- The upright member of a glass lifter, between crane link and tilt linkage.
- Datum: middle of the bar's foot; "up" is along the bar, "forward" toward the glass.
- Top: two 10 mm cheeks, 76 mm apart, lie on the bar's sides from 530 mm up. They hold a spool 688 mm up and 32 mm forward. An 18 mm thick link passes under the spool, down to 657 mm, and must swing.
- Foot: a spacer block, 50 mm wide and 120 mm high, on each side, centred 98 mm up and 2 mm back. Each has an M12 thread on its centre, tapped through toward the bar.
- A hand lever turns on an M8 bolt 188 mm up and 17 mm forward. Its M5 stop screw is on the left side, 217 mm up and 9 mm forward.
- Load: 5.75 kN of pull, with up to 1.1 kN m of bending just above the spacers.
- 300 a year, used outdoors.

The cheeks stand 76 mm apart, so a 76 mm square tube lets them lie flat on its sides without packing. It is 6061-T6 with an 8 mm wall, sawn to 625 mm; cheeks and spacers are welded on. The top then ends 32 mm below the link.

Just above the spacers, 1.1 kN m over 44 700 mm³ gives 25 MPa, and the pull adds 3 MPa. Metal softened by welding yields at about 110 MPa, so twice the load is also safe.

All cross holes go through the side walls, and the largest lies close to the middle of the wall's width, where bending stress is small. That one is 13 mm, opposite the spacers' threads, so the M12 taps can run out. The lever's bolt gets an 8.1 mm hole through both walls, and the stop screw an M5 thread in the left wall.

The model, in build123d:

```python
"""Lift bar. From the middle of its foot, X runs up along the bar, Y backward from the glass and Z to the right."""

import cmath
from math import radians, tan
from typing import NamedTuple
from build123d import *

G18, G18_PITCH, G18_DRILL = 9.73, 0.907, 8.8  # ISO 228 G1/8 ports
PITCH = {3: 0.5, 4: 0.7, 5: 0.8, 6: 1.0, 8: 1.25, 10: 1.5, 12: 1.75, 16: 2.0}
TUBE_R = 2
BAR = 76
BAR_WALL = 8
BAR_L = 625
WEB_T = 50
BAR_OUTER_PIN = (-2, 98)
SHOULDER_THREAD = 12
LEVER_ARM = 16
LEVER_SWING = 32
LEVER_STOP_R = 30
CABLE_STOP_W = 20
CABLE_P = BAR_OUTER_PIN[0] + (WEB_T + CABLE_STOP_W) / 2
LEVER_AT = (CABLE_P - LEVER_ARM, 188)


def xy(c):
    return (c.real, c.imag)


PZ = (0, 0, 1)
NZ = (0, 0, -1)
ON_BASE = (Align.CENTER, Align.CENTER, Align.MIN)
CUT = Mode.SUBTRACT


class Bore(NamedTuple):
    """A drilled hole: its mouth, the way in, finished diameter and depth; a pitch if tapped, and the thread's depth if blind."""
    at: tuple
    along: tuple
    d: float
    depth: float
    pitch: float = 0
    thread: float = 0
    reamed: bool = False
    sink: float = 0

    @property
    def drill(self):
        return G18_DRILL if self.d == G18 else round(self.d - self.pitch + 0.001, 1) if self.pitch else self.d


def tapped(at, along, d, depth, thread=0):
    return Bore(at, along, d, depth, G18_PITCH if d == G18 else PITCH[d], thread)


def rod(at, along, d, length, mode=Mode.ADD):
    with Locations(Plane(at, z_dir=along)):
        Cylinder(d / 2, length, align=ON_BASE, mode=mode)


def taper(at, along, d0, d1, length, mode=Mode.ADD):
    with Locations(Plane(at, z_dir=along)):
        Cone(d0 / 2, d1 / 2, length, align=ON_BASE, mode=mode)


def drill(holes):
    for hole in holes:
        start = Vector(hole.at) - Vector(hole.along) * 0.01
        rod(start, hole.along, hole.d, (hole.thread or hole.depth) + 0.02, CUT)
        if hole.thread:
            rod(hole.at, hole.along, hole.drill, hole.depth, CUT)
            taper(Vector(hole.at) + Vector(hole.along) * hole.depth, hole.along, hole.drill, 0, 0.3 * hole.drill, CUT)
        if hole.sink:
            taper(hole.at, hole.along, hole.sink, 0, hole.sink / 2, CUT)


def square_tube(size, wall, start, end, start_mitre=0, end_mitre=0):
    """Extruded tube along X; a mitre moves its end by tan(mitre) * y."""
    with BuildSketch(Plane.YZ.offset(start - size)) as section:
        RectangleRounded(size, size, TUBE_R)
        Rectangle(size - 2 * wall, size - 2 * wall, mode=CUT)
    extrude(section.sketch, end - start + 2 * size)
    split(bisect_by=Plane((start, 0, 0), z_dir=(1, -tan(radians(start_mitre)), 0)))
    split(bisect_by=Plane((end, 0, 0), z_dir=(-1, tan(radians(end_mitre)), 0)))


LEVER_STOP = xy(complex(*LEVER_AT) + cmath.rect(LEVER_STOP_R, radians(90 + LEVER_SWING / 2)))
BAR_HOLES = [Bore((LEVER_AT[1], -LEVER_AT[0], BAR / 2), NZ, 8.1, BAR), tapped((LEVER_STOP[1], -LEVER_STOP[0], -BAR / 2), PZ, 5, BAR_WALL),
             Bore((BAR_OUTER_PIN[1], -BAR_OUTER_PIN[0], BAR / 2), NZ, SHOULDER_THREAD + 1, BAR)]  # run-out for the taps of the spacers

with BuildPart() as part:
    square_tube(BAR, BAR_WALL, 0, BAR_L)
    drill(BAR_HOLES)

result = part.part
```
